We need the body of a flat blower for a processor cooler. From the wheel's axis: the wheel is 62 mm in diameter and 10.8 mm high, at 8,700 rpm. The motor's bearing tube is 8 mm across and 4.8 mm long, and its stator must sit 3.8 mm off the floor. A 37 mm ring-shaped driver board with an 11.7 mm bore lies on a 0.5 mm pad, and its two motor pins, at (−0.1, −10.3) and (8, −6.5), are soldered from outside. A cover lies on the floor's outer face, with screws at (32.3, −26), (40, 28), (−39, −28) and (−42.5, 28) and an air window in the +Y half that spreads to x = ±41.8. A 1.2 mm plate with a 47 mm inlet closes the other side; the wheel runs 0.7 mm off the floor, and its hub reaches 0.2 mm into the inlet. Mounting screws with 7.6 mm heads on a 78 mm square must stay open to a driver. A lead of four 1.2 mm wires leaves at the side, where the cover presses it 0.3 mm into a 1.5 mm cushion. Height is limited to 14 mm, and 20,000 are made a year.

The motor's seat, scroll, threads and duct all belong in one stiff piece that also takes heat from the board. Die-cast A380 suits that at this volume. The casting is 12.5 mm high with walls 1.5 mm thick at the rim, a 1.2 mm floor and 2° of draft, and is painted black.

The scroll's first arc has a radius of 33.4 mm, and each quarter turn adds 4.8 mm, to collect the air round the wheel. It ends in a hood over the window. The window's −X arm opens straight into the scroll, and a duct 3 mm deep passes under the wall to the +X arm.

An 11.5 mm seat carries the stator and centres the board, and a 2 mm peg keys the board's angle. Its bore is finished to 8 mm for the bearing tube. Two 5 mm holes in the floor admit the soldering iron.

A 4.5 mm thick ledge gives three of the cover's M2.5 screws enough thread, a boss does so for the fourth, and four bosses take the closing plate. The outline steps back at the corners to free the mounting screws.

The part in CadQuery (millimetres):

```python
"""Blower housing, floor up: the origin lies on the wheel's axis at the open rim.

The Z_ levels count from the closing plate's outer face instead.
"""

import math

import cadquery as cq

WINDOW, WINDOW_R = [(41.8, 13.5), (41.8, 22.5), (30, 29.5), (23, 42.5)], 1.5  # half of the air window's outline
SCREW_D = 2.5
SCREW_CORE = 2.05
SINK_HOLE = 3.2
HOUSING_H, HOUSING_WALL, FLOOR_T, DRAFT, HOUSING_R = 12.5, 1.5, 1.2, 2, 3
HOUSING_SIDE, HOUSING_FRONT, HOUSING_BACK = 33, -44.2, 45.5
FRONT_SLANT, FRONT_R = ((-24, -40.6), (12, HOUSING_FRONT)), 150
LOBE_AT, LOBE_R, PRY_X, PRY_W, PRY_H = (32.3, -27), 8, 22.5, 2, 0.8
SCROLL_R, SCROLL_STEP, TONGUE_Y = 33.4, 4.8, 12  # the scroll grows a step each quarter
HOOD = [(37, 27), (HOUSING_SIDE, 35), (HOUSING_SIDE, HOUSING_BACK), (-HOUSING_SIDE, HOUSING_BACK)]
LEDGE = [(-46, -31.5), (-30, -31.5), (-30, TONGUE_Y), (43.3, TONGUE_Y), (43.3, 31.5), (-46, 31.5)]  # takes three mounts, the lead and the duct to the window's +X arm
LEDGE_H, DUCT_H, SHUT_OFF, ROOT_R = 4.5, 3, 5, 0.5
MOUNTS, MOUNT_D = [(32.3, -26), (40, 28), (-39, -28), (-42.5, 28)], 6.6
CORE_D, CORE_H = 3.4, 3.5  # cored holes thin the bosses
LID_SCREWS, BOSS_R, TAP_DEPTH, DRILL_DEPTH = [(-23.8, -39), (29, -40.2), (29.3, 41.8), (-29.3, 41.8)], 3.6, 5, 6.5
LID_T = 1.2
SEAT_D = 11.5
SEAT_H = 3.8
SPIGOT_D = 8
PINS = [(-4.5, -9.3), (4.5, -9.3)]
SOLDER_HOLE = 5
IMPELLER_D = 62
BOARD_T = 0.8
PAD_T = 0.5
PEG_AT = (-10.8, 10.8)
PEG_D = 2
MOTOR_TURN = 25  # of board, motor and lead about the fan's axis
LEAD_X, LEAD_PITCH, LEAD_D, LEAD_SLOT = -16, 2, 1.2, 9  # 22 AWG, thin wall
CUSHION_T = 1.5
LEAD_GRIP = 0.3
Z_RIM = LID_T
Z_COVER = Z_RIM + HOUSING_H
Z_CUSHION = Z_COVER - LEAD_D + LEAD_GRIP - CUSHION_T


def turned(body):
    """The body, turned with the motor."""
    return body.rotate((0, 0, 0), (0, 0, 1), MOTOR_TURN)


def rounded(slab, radius):
    """The top face of a slab, rounded at the vertices at which the outline turns sharply."""
    face = slab.faces(">Z").val().clean()
    edges = face.Edges()

    def sharp(v):
        ways = [e.tangentAt(t) for e in edges for t in (0, 1) if (e.positionAt(t) - v.Center()).Length < 1e-4]
        return ways[0].cross(ways[1]).Length > 0.01

    return face.fillet2D(radius, [v for v in face.Vertices() if sharp(v)])


def span(x0, y0, x1, y1):
    """A rectangular slab from corner to corner."""
    return cq.Workplane().moveTo((x0 + x1) / 2, (y0 + y1) / 2).rect(x1 - x0, y1 - y0).extrude(-1)


def discs(radius, *spots):
    """Round slabs."""
    return cq.Workplane().pushPoints(spots).circle(radius).extrude(-1)


def drafted(plan, height, angle):
    """A prism that narrows upward by the angle."""
    up, inset = cq.Vector(0, 0, height), height * math.tan(math.radians(angle))
    walls = []
    for side in cq.Solid.extrudeLinear(plan, up, 0).Faces():
        if abs(side.Center().z - height / 2) > 0.01:
            continue  # top or bottom
        foot = min(side.Edges(), key=lambda e: e.Center().z)
        start, middle, end = [foot.positionAt(t) for t in (0, 0.5, 1)]
        start_top, end_top = [p + up - side.normalAt(p) * inset for p in (start, end)]
        if side.geomType() == "PLANE":
            walls.append(cq.Face.makeFromWires(cq.Wire.makePolygon([start, end, end_top, start_top], close=True)))
            continue
        # an arc's wall is the cone of a revolved sector
        centre = foot.arcCenter()
        if (start - centre).cross(middle - centre).z < 0:
            start, start_top = end, end_top
        section = cq.Face.makeFromWires(cq.Wire.makePolygon([centre, start, start_top, centre + up], close=True))
        sweep = math.degrees(foot.Length() / foot.radius())
        sector = cq.Solid.revolve(section, sweep, centre, centre + cq.Vector(0, 0, 1))
        walls.append(next(f for f in sector.Faces() if f.geomType() == "CONE"))
    rim = [max(wall.Edges(), key=lambda e: e.Center().z) for wall in walls]
    top = cq.Face.makeFromWires(cq.Wire.combine(rim, 1e-5)[0])
    return cq.Workplane(obj=cq.Solid.makeSolid(cq.Shell.makeShell([plan, top, *walls])))


def cones(spots, diameter, level, height, angle):
    """Round studs that narrow downward from the level."""
    tip = diameter / 2 - height * math.tan(math.radians(angle))
    cone = cq.Solid.makeCone(tip, diameter / 2, height)
    return cq.Workplane(obj=cq.Compound.makeCompound(
        [cone.moved(cq.Location(cq.Vector(x, y, level - height))) for x, y in spots]
    ))


def window():
    plan = cq.Workplane().polyline(WINDOW + [(-x, y) for x, y in WINDOW[::-1]]).close().extrude(-1)
    return rounded(plan.cut(discs(IMPELLER_D / 2, (0, 0))), WINDOW_R)


def scroll(grow=0.0):
    """A spiral of four quarter circles, from the tongue round to the hood."""
    point, way = cq.Vector(SCROLL_STEP / 2, SCROLL_R + grow - SCROLL_STEP / 2), cq.Vector(1, 0)
    start = point
    spiral = []
    for quarter in range(4):
        right = cq.Vector(way.y, -way.x)
        end = point + (way + right) * (SCROLL_R + grow + quarter * SCROLL_STEP)
        spiral.append(cq.Edge.makeTangentArc(point, way, end))
        point, way = end, right
    spiral.append(cq.Edge.makeLine(point, start))
    plan = cq.Workplane(obj=cq.Wire.assembleEdges(spiral)).toPending().extrude(-1)
    return plan.cut(span(2 * HOUSING_WALL - HOUSING_SIDE, SCROLL_R, HOUSING_SIDE, 2 * SCROLL_R))  # the hood takes over


def hood(front, inset=0.0):
    """The back of the housing, over the window."""
    plan = cq.Workplane().polyline([(HOOD[0][0], front - inset), *HOOD, (-HOUSING_SIDE, front - inset)]).close()
    if inset:
        plan = plan.offset2D(-inset, "intersection")
    return plan.extrude(-1)


def housing_outline():
    (x0, y0), (x1, y1) = FRONT_SLANT
    slant = math.atan2(y0 - y1, x1 - x0)
    reach = FRONT_R * math.tan(slant / 2)
    front = (
        cq.Workplane()
        .moveTo(x0, y0)
        .lineTo(x1 - reach * math.cos(slant), y1 + reach * math.sin(slant))
        .tangentArcPoint((x1 + reach, y1), relative=False)
        .lineTo(HOUSING_SIDE, HOUSING_FRONT)
        .lineTo(HOUSING_SIDE, 0)
        .lineTo(-HOUSING_SIDE, 0)
        .close()
        .extrude(-1)
    )
    plan = (
        scroll(HOUSING_WALL)
        .union(hood(0))
        .union(front)
        .union(discs(LOBE_R, LOBE_AT))
        .union(discs(BOSS_R, LID_SCREWS[0]))
    )
    return rounded(plan, HOUSING_R)


def make_casting():
    depth = HOUSING_H - FLOOR_T
    room = scroll().union(hood(TONGUE_Y, HOUSING_WALL)).cut(discs(BOSS_R, *LID_SCREWS[2:]))
    pocket = (
        span(FRONT_SLANT[1][0], HOUSING_FRONT + HOUSING_WALL, HOUSING_SIDE - HOUSING_WALL, LOBE_AT[1] + LOBE_R / 2)
        .union(discs(LOBE_R - HOUSING_WALL, LOBE_AT))
        .cut(scroll(HOUSING_WALL))
        .cut(discs(BOSS_R, LID_SCREWS[1]))
    )
    ledge = cq.Workplane().polyline(LEDGE).close().extrude(-1)

    block = drafted(housing_outline(), HOUSING_H, -DRAFT)
    under = HOUSING_H - LEDGE_H
    casting = block.union(drafted(rounded(ledge, HOUSING_R), LEDGE_H, -DRAFT).translate((0, 0, under)))
    # the root of the ledge, along the wall of the block
    casting = casting.edges().filter(
        lambda e: abs(e.Center().z - under) < 0.01 and block.val().isInside(e.positionAt(0.5), 1e-3)
    ).fillet(ROOT_R)
    casting = casting.cut(drafted(rounded(room, 1), depth, DRAFT)).cut(drafted(rounded(pocket, 1), depth, DRAFT))
    casting = (
        casting
        .union(cones([(0, 0)], SEAT_D, depth, SEAT_H, DRAFT))
        .union(turned(cones([PEG_AT], PEG_D, depth, PAD_T + BOARD_T, DRAFT)))
        .union(cones(MOUNTS[:1], MOUNT_D, depth, LEDGE_H - FLOOR_T, DRAFT))
    )
    casting = casting.edges().filter(lambda e: abs(e.Center().z - depth) < 0.01).fillet(ROOT_R)
    pry = cq.Workplane().moveTo(PRY_X, HOUSING_FRONT).rect(PRY_W, 4 * HOUSING_WALL).extrude(PRY_H, taper=DRAFT)
    return casting.cut(pry).cut(floor_openings())


def floor_openings():
    """The outlet window with its duct under the +X wall, the lead's slot and groove, the holes for the soldering iron, and the cored holes."""
    ducts = drafted(window(), DUCT_H, SHUT_OFF).faces(">Z").edges().fillet(ROOT_R)
    lead_end = LEAD_X + LEAD_PITCH
    slot = rounded(span(lead_end - HOUSING_BACK, -LEAD_SLOT / 2, lead_end, LEAD_SLOT / 2), 1)
    groove = turned(drafted(slot, Z_COVER - Z_CUSHION, SHUT_OFF))
    return (
        ducts.mirror("XY").translate((0, 0, HOUSING_H))
        .union(groove.mirror("XY").translate((0, 0, HOUSING_H)))
        .union(turned(cones(PINS, SOLDER_HOLE, HOUSING_H, FLOOR_T, SHUT_OFF)))
        .union(cones(LID_SCREWS, CORE_D, HOUSING_H, CORE_H, DRAFT))
    )


housing = (
    make_casting()
    .copyWorkplane(cq.Workplane("XY", origin=(0, 0, HOUSING_H)))
    .pushPoints([(0, 0)])
    .hole(SPIGOT_D)
    .pushPoints(MOUNTS)
    .cskHole(SCREW_D, SINK_HOLE, 90, LEDGE_H + 1)
    .cut(cq.Workplane().pushPoints(LID_SCREWS).circle(SCREW_D / 2).extrude(TAP_DEPTH))
    .cut(cq.Workplane().pushPoints(LID_SCREWS).circle(SCREW_CORE / 2).extrude(DRILL_DEPTH))
)

result = housing
```
